When nobody is testing for voltage, this cover earths a connector's test electrode and keeps water off it. Distances count outward from the cable's axis: an earthed rubber neck, 31 mm across, runs from a 34.5 mm shoulder at 26.5 mm to 34 mm and has a groove 4 mm wide and 28.7 mm across at its floor, centred at 30 mm; inside it a rubber boss ends at 34.5 mm and the 8 mm electrode at 35.5 mm. A lineman pushes the cover on and pulls it off with a 10 mm thick hotstick hook, at 36 to 218 N, and the cabinet door leaves room to 80 mm; make 100,000 a year.

It must conduct from electrode to neck and also snap on, so it is one moulding in conductive EPDM.

The bore is 30 mm, stretched over the 31 mm neck for contact and sealing. A bead about 1.1 mm high drops into the groove. It opens by 31/27.8, or 12%, to pass the neck, and strips off the core in the same way. The pull-off force is to be tested.

A pad 10 mm across reaches 0.7 mm past the electrode's end, so it stays pressed on. Ten ribs, 2.5 mm wide and 4.5 mm high, stiffen the roof, which would otherwise dish as the hook pushes. They stop 1 mm clear of the boss.

The walls are 2.5 mm. The eye is 6 mm thick with a 12 mm hole and 7 mm of rubber round it, and ends 63.5 mm out. The dot on the side is blind, so water cannot enter there.

The part in build123d (millimetres):

```python
"""Test cap."""

from build123d import *

WALL = 2.5
COLLAR_TOP = 26.5
CAP_R, CAP_TOP, CAP_EYE_X, CAP_EYE_R, CAP_EYE_HOLE, CAP_EYE_THICK = 17.5, 42.5, 50.5, 13, 12, 6
DIMPLE_X, DIMPLE_R, DIMPLE_DEEP = 37, 1.25, 0.8
NECK_R = 15.5
GROOVE_X = 30
GROOVE_WIDE = 4
GROOVE_DEEP = 1.5
CAP_GRIP = 0.5
PAD_R = 5
PAD_PRESS = 0.7
CAP_RIBS, CAP_RIB = 10, 2.5  # they keep the roof from dishing as the cap is pushed on by its eye
ELECTRODE_X = 18
ELECTRODE_LONG = 17.5


def revolved(*outline, about=Plane.XY):
    """A round solid from points (along, radius) or (along, radius, corner radius), closed on its axis."""
    points = [(outline[0][0], 0), *outline, (outline[-1][0], 0)]
    with BuildPart() as body:
        with BuildSketch(about) as section:
            Polygon(*dict.fromkeys(p[:2] for p in points), align=None)
            for along, radius, corner in (p for p in points if len(p) == 3):
                fillet(section.vertices().sort_by_distance((along, radius, 0))[0], corner)
        revolve(axis=Axis(about.origin, about.x_dir))
    return body.part


def groove(r):
    """The groove in the collar's neck, and the cap's bead that snaps into it."""
    return (GROOVE_X - GROOVE_WIDE / 2, r), (GROOVE_X, r - GROOVE_DEEP, 1.5), (GROOVE_X + GROOVE_WIDE / 2, r)


def cap_body():
    with BuildPart() as body:
        with BuildSketch():
            with Locations((CAP_EYE_X, 0)):
                Circle(CAP_EYE_R)
                Rectangle(CAP_EYE_R, 2 * CAP_EYE_R, align=(Align.MAX, Align.CENTER))
                Circle(CAP_EYE_HOLE / 2, mode=Mode.SUBTRACT)
        extrude(amount=CAP_EYE_THICK / 2, both=True)
        fillet([e for e in body.edges() if abs(e.center().Z) > 1 and e.center().X > CAP_TOP], 1)
        add(revolved((COLLAR_TOP, CAP_R, 0.6), (CAP_TOP, CAP_R, 3)))
        with Locations((DIMPLE_X, 0, CAP_R)):  # blind, so that the cap stays watertight
            Hole(DIMPLE_R, DIMPLE_DEEP)
    return body.part


def cap_room():
    """The bore is stretched over the shield's neck and a pad presses on the electrode, which is so earthed."""
    bore, roof, top = NECK_R - CAP_GRIP, CAP_TOP - WALL, ELECTRODE_X + ELECTRODE_LONG
    with BuildPart() as room:
        add(revolved((0, bore), *groove(bore), (roof, bore, 1), (roof, PAD_R + 1), (top, PAD_R + 1), (top - PAD_PRESS, PAD_R)))
        with BuildSketch(Plane.YZ.offset(top)), PolarLocations(bore, CAP_RIBS):
            Rectangle(bore, CAP_RIB, align=(Align.MAX, Align.CENTER))
        extrude(amount=roof - top, mode=Mode.SUBTRACT)
    return room.part


with BuildPart() as cap:
    add(cap_body())
    add(cap_room(), mode=Mode.SUBTRACT)

result = cap.part
```
